The tubular handle of a garlic press needs a closed front end that also holds the two side plates of the chamber.

- Tube: 20 mm outside, 18.4 mm bore, cut square. Its end plane is the datum.
- Plates: their ends lie face to face on the tube's axis, together 5 mm thick and 15 mm high, and reach the datum plane. From 3 mm ahead of it the plates become much higher.
- Both joints are welded all round.
- Bending: 17.7 N·m in the plane of the plates, from a 200 N grip.
- No water may enter the tube, in the sink or in a dishwasher.
- Quantity: 100,000 a year.

Two jobs meet here: locating the plates and sealing the tube. A blind socket does both. It is 15.2 × 5.2 mm, 0.1 mm clear all round, and 2 mm deep, so the plate ends bottom in it at the tube's end plane. Behind it a 2 mm web stays solid, so the seal does not depend on the weld round the plates.

The shoulder is 2 mm thick and 19.5 mm across, for the tube to butt on. This leaves 1 mm between the cap's face and the high part of the plates. An 18.3 mm spigot, 4.5 mm long, centres the tube while it is welded. The spigot is hollow, with a 15.8 mm bore 2.5 mm deep.

The shape is a plain upset plug, so it is cold headed from stainless steel 304 wire. The second blow extrudes the spigot and sinks the socket.

The model, in OpenSCAD:

```openscad
// Front cap.

$fn = 96;

PLAY = 0.1;
TUBE_D = 20;
CAP_D = 19.5;
CAP_R = 0.9;
FRONT_CAP_T = 2;
TUBE_WALL = 0.8;
FRONT_SPIGOT_L = 4.5;
SPIGOT_BORE = 15.8;
BORE_L = 2.5;
LEAD_IN = 0.5;
SPIGOT_D = TUBE_D - 2 * TUBE_WALL - PLAY;
PLATE_T = 2.5;
TANG_H = 15;
SOCKET_H = TANG_H + 2 * PLAY;
SOCKET_W = 2 * (PLATE_T + PLAY);
SOCKET_L = 2;
SOCKET_R = 0.3;
EPS = 0.01;

// A disc on z = 0 with its lower edge rounded.
module rounded_disc(d, h, r) {
    rotate_extrude()
        polygon([
            [0, 0],
            for (a = [0 : 360 / $fn : 90])
                [d / 2 - r + r * sin(a), r - r * cos(a)],
            [d / 2, h],
            [0, h]
        ]);
}

// A cap with its face on z = 0 and its spigot upward.
module plug(thickness, spigot_l) {
    floor_z = thickness + spigot_l - BORE_L;
    difference() {
        union() {
            rounded_disc(CAP_D, thickness, CAP_R);
            translate([0, 0, thickness + spigot_l])
                mirror([0, 0, 1])
                    rounded_disc(SPIGOT_D, spigot_l + EPS, LEAD_IN);
        }
        translate([0, 0, floor_z])
            rounded_disc(SPIGOT_BORE, BORE_L + EPS, CAP_R);
    }
}

module socket() {
    translate([0, 0, -EPS])
        linear_extrude(SOCKET_L + EPS)
            offset(r = SOCKET_R)
                offset(delta = -SOCKET_R)
                    square([SOCKET_H, SOCKET_W], center = true);
}

module cap() {
    difference() {
        plug(FRONT_CAP_T, FRONT_SPIGOT_L);
        socket();
    }
}

cap();
```
